A stack of these sheets, 60 mm long, forms the stator iron of an eight-pole servo motor with twelve single-tooth coils. Measured from the axis, the casing's bore is 92 mm in diameter and holds the stack by a shrink fit, and the rotor is 52.6 mm in diameter. The gap field has a fundamental of 0.94 T and alternates at 200 Hz. A needle 2 mm wide winds 70 turns of 0.71 mm wire on each tooth, past slot liners 0.35 mm thick. End insulators locate by 2.2 mm pegs on an 84 mm circle at 0° and 180°, both on tooth centres. A 3 mm dowel at 90°, also on a tooth centre, reaches in to 44 mm from the axis. 855,000 a year.

Loss at 200 Hz calls for thin, low-loss sheet: M270-35A, 0.35 mm. At 855,000 a year a progressive die is the only sensible process. Its pilots locate the strip afresh at each station, so bore and outside run true.

The outside is 92.1 mm for the shrink fit. The bore is 53.6 mm, which leaves 0.5 mm round the rotor. A tooth spans 120 electrical degrees, so it gathers 0.78 T on average over a 14 mm pitch. At 7.2 mm wide it runs at about 1.5 T. The yoke is 3.5 mm at its thinnest. At its peak it carries half a pole's flux, which is 0.58 of a tooth's, and runs at 1.8 T there. That is close to saturation, but only for some 4 mm behind each slot, which costs little.

The teeth have parallel sides, so every turn fits the same window. The slot mouth is 3.2 mm, which lets the needle pass between the liners. The dowel's notch, 3.1 mm wide, and the two 2.5 mm peg holes lie behind teeth, where the iron is deeper than at the slots. With the notch's floor 44 mm from the axis, just where the dowel ends, a dowel that is a little long or driven a little deep would bear on the stack. So the floor lies 0.3 mm deeper, 43.7 mm from the axis, and a dowel driven flush clears it even when 0.25 mm over its length, the most that is allowed. From the notch to the slots' corners there is still 3.6 mm of iron.

CAD program (CadQuery, mm):

```python
"""Stator lamination."""

from math import cos, radians, sin
import cadquery as cq

FRAME = 100
FRONT_BORE = 92
STATOR_SHEET = 0.35
TEETH, STATOR_BORE, SHRINK_FIT = 12, 53.6, 0.1
HALF_PITCH = 180 / TEETH
TOOTH_W, TOOTH_TIP, TOOTH_ROOT, SLOT_MOUTH, SLOT_R = 7.2, 27.9, 41.1, 3.2, 0.5
PEGS = 2
PEG_CIRCLE = 84
PEG_HOLE = 2.5
LOCK_D = 3
LOCK_L = 6
LOCK_PLAY = 0.1
LOCK_R = 0.25
LOCK_GAP = 0.3  # between the dowel's end and the notch's floor
LOCK_FLOOR = FRAME / 2 - LOCK_L - LOCK_GAP


def polar(r, angle):
    return r * cos(radians(angle)), r * sin(radians(angle))


def on_tooth(side, out, across):
    """A point of the slot that lies on +x: so far out along the tooth on that side, and so far from the tooth's middle."""
    x, y = polar(out, HALF_PITCH)
    dx, dy = polar(across, HALF_PITCH - 90)
    return x + dx, side * (y + dy)


def slot_corners():
    """The slot from one tooth tip's root, along its floor, to the other's."""
    half = [on_tooth(1, TOOTH_TIP, TOOTH_W / 2), on_tooth(1, TOOTH_ROOT, TOOTH_W / 2)]
    return [*half, (TOOTH_ROOT / cos(radians(HALF_PITCH)), 0), *[(x, -y) for x, y in reversed(half)]]


def slot_cutter():
    lip = (TOOTH_TIP - SLOT_MOUTH / 2 * sin(radians(HALF_PITCH))) / cos(radians(HALF_PITCH))
    inside = STATOR_BORE / 2 - 1
    return (
        cq.Workplane("XY")
        .polyline([(inside, -SLOT_MOUTH / 2), (lip, -SLOT_MOUTH / 2), *reversed(slot_corners()), (lip, SLOT_MOUTH / 2), (inside, SLOT_MOUTH / 2)])
        .close()
        .extrude(STATOR_SHEET)
        .edges("|Z and (not <X)")
        .fillet(SLOT_R)
    )


slot = slot_cutter().val()

notch = (
    cq.Workplane("XY", origin=(0, LOCK_FLOOR + LOCK_L / 2, 0))
    .rect(LOCK_D + LOCK_PLAY, LOCK_L)
    .extrude(STATOR_SHEET)
    .edges("|Z")
    .fillet(LOCK_R)
)

lamination = (
    cq.Workplane("XY")
    .circle((FRONT_BORE + SHRINK_FIT) / 2)
    .circle(STATOR_BORE / 2)
    .polarArray(PEG_CIRCLE / 2, 0, 360, PEGS)
    .circle(PEG_HOLE / 2)
    .extrude(STATOR_SHEET)
    .cut(notch)
    .polarArray(0, HALF_PITCH, 360, TEETH)
    .eachpoint(lambda loc: slot.moved(loc), combine="cut")
)

result = lamination
```
